- Air piston that lifts and shuts the needle of a small glue valve.
- Bore: 16 mm, aluminium. Datum: its floor.
- Needle: M3 thread pointing up, its first 1.5 mm a relief groove, from a 4 mm shoulder that stands at 1 mm when shut. Its tip, at 13 mm, has to stand clear of the piston to meet a stop screw.
- Lift: 1.5 mm. The cap's spigot ends 13 mm above the floor and has a 10 mm pocket.
- Spring: 9 mm across, standing on the piston, 26 to 30 N.
- Seal: O-ring 13 × 1.5.
- Air at 4 to 6 bar, on either side in turn, unlubricated. Up to 113 N upward.
- 1,200 a year, for valves that cycle all day.

With dry air the piston may touch its bore, and aluminium on aluminium tends to gall. Brass runs against it better and cuts cleanly, so outline, groove and thread are turned from C360 bar in one chucking, which keeps them concentric.

The diameter is 15.9 mm, 0.05 mm of play a side, and the O-ring does the sealing. The groove is 13.5 mm at its floor and 2 mm wide. Between floor and bore the 1.5 mm cord has 1.25 mm, a squeeze of 17 %.

A height of 7 mm leaves 2.5 mm of brass on each side of the groove and gives the M3 thread 5.5 mm of grip above the needle's relief groove. The needle's tip still stands 5 mm clear, and at full lift 3.5 mm remain below the cap. Both rims have a 0.5 mm chamfer. The top is flat for the spring.

The part in CadQuery (millimetres):

```python
"""Valve piston. z = 0 is its underside, which stands 1 mm above the bore's floor when shut."""

import cadquery as cq

BORE = 16
PISTON_H = 7

PISTON_R = BORE / 2 - 0.05
PISTON_GROOVE = (BORE - 2.5, PISTON_H / 2 - 1, PISTON_H / 2 + 1)  # O-ring 13 x 1.5


def groove(d, low, high):
    return cq.Workplane("XY", origin=(0, 0, low)).circle(d).circle(d / 2).extrude(high - low)


piston = (
    cq.Workplane("XY")
    .circle(PISTON_R)
    .extrude(PISTON_H)
    .faces("<Z or >Z")
    .edges()
    .chamfer(0.5)
    .cut(groove(*PISTON_GROOVE))
    .faces(">Z")
    .workplane(origin=(0, 0, PISTON_H))
    .hole(3)
)

result = piston
```
